- Fixed axle of a robot's drive wheel, with the gearbox inside it. Datum: wheel axis and the suspension arm's outer face; z runs outward.
- Arm: 16 mm thick, 70 mm bore, four M6 screws from inboard on an 86 mm circle at 0°, 90°, 180° and 270°.
- Lip seal 75 × 90 × 8: z = 12 to 20. The turning hub starts at z = 12.
- Two bearings of 70 mm bore, with spacer and fitted shim: z = 22 to 55. A retaining ring clamps them there.
- Gearbox: 60 mm round, comes from inboard, face at z = 40, pilot 40 mm, four M5 screws from outboard on a 52 mm circle at 45°. A 30 mm coupling boss turns beyond it.
- Loads: 1,000 N radial at z = 40, 600 N sideways at 75 mm radius, 44 N·m torque reaction.
- 120 a year.

This is a tube whose outside serves the wheel and whose inside serves the gearbox, so concentricity decides how it is made. I turn it from 303, which cuts cleanly and doesn't rust under the seal. It is bored from the arm's end first; then bearing seat, seal land and gearbox pilot are cut in one chucking.

Outside, a 69.96 mm spigot enters the arm by 10 mm. A 98 × 8 mm flange takes the M6 threads and ends 4 mm short of the hub. Then come the 75 mm seal land and the 70 mm h6 bearing seat, whose shoulder stops the first bearing.

Inside, a 61 mm bore clears the gearbox and ends at a 15 mm wall with the 40 mm pilot.

The thinnest wall, at the bearing shoulder, is 4.5 mm. The moment there is 1,000 × 18 + 600 × 75 = 63,000 N·mm on 14,250 mm³, or 4.4 MPa. The bores set the size, not strength. Each gearbox screw's share of the torque is 44 / (4 × 0.026) = 423 N.

The part in CadQuery (millimetres):

```python
"""Spindle. Here z = 0 is the spigot's inboard end, so the arm's outer face, the brief's datum, lies at z = 10. ARM_X, SPINDLE_X and BEARING_X count from the robot's middle plane."""

import cadquery as cq

CLEAR = {3: 3.4, 4: 4.5, 5: 5.5, 6: 6.6, 8: 9.0}
ARM_X = 174
ARM_T = 16
SPINDLE_X = 180
SPINDLE_L = 65
SPINDLE_WALL = 15
SPINDLE_CIRCLE = 43
SEAL_D = 75
BEARING_D = 70
BEARING_X = 212
GEAR_D = 60
GEAR_PILOT = 40
GEAR_CIRCLE = 26
FLANGE_T = 8
FLANGE_Z, LAND_Z = ARM_X + ARM_T - SPINDLE_X, BEARING_X - SPINDLE_X
SPINDLE_OUT = [(BEARING_D - 0.04, 0, 0.5), (BEARING_D - 0.04, FLANGE_Z), (98, FLANGE_Z, 0.5), (98, FLANGE_Z + FLANGE_T, 0.5), (SEAL_D, FLANGE_Z + FLANGE_T), (SEAL_D, LAND_Z, 1), (BEARING_D, LAND_Z), (BEARING_D, SPINDLE_L, 0.5)]
SPINDLE_IN = [(GEAR_D + 1, 0, 0.5), (GEAR_D + 1, SPINDLE_L - SPINDLE_WALL), (GEAR_PILOT, SPINDLE_L - SPINDLE_WALL, 0.5), (GEAR_PILOT, SPINDLE_L)]


def lathe_section(outside, inside):
    """The corners (radius, z) of a turned section, up the outside and down the inside, with their chamfers."""
    rows = [*outside, *reversed(inside)]
    points = [cq.Vector(row[0] / 2, row[1]) for row in rows]
    section = []
    for k, (row, point) in enumerate(zip(rows, points)):
        beside = (points[k - 1], points[(k + 1) % len(points)])
        section += [point + (other - point).normalized() * row[2] for other in beside] if len(row) > 2 else [point]
    return [(point.x, point.y) for point in section]


def turned(outside, inside):
    return cq.Workplane("XZ").polyline(lathe_section(outside, inside)).close().revolve(360, (0, 0), (0, 1))


def make_spindle():
    flange_holes = (
        cq.Workplane("XY", origin=(0, 0, FLANGE_Z))
        .polarArray(SPINDLE_CIRCLE, 0, 360, 4)
        .circle(6 / 2)
        .extrude(FLANGE_T)
    )
    gear_holes = (
        cq.Workplane("XY", origin=(0, 0, SPINDLE_L))
        .polarArray(GEAR_CIRCLE, 45, 360, 4)
        .circle(CLEAR[5] / 2)
        .extrude(-SPINDLE_WALL)
    )
    return turned(SPINDLE_OUT, SPINDLE_IN).cut(flange_holes).cut(gear_holes)


result = make_spindle()
```
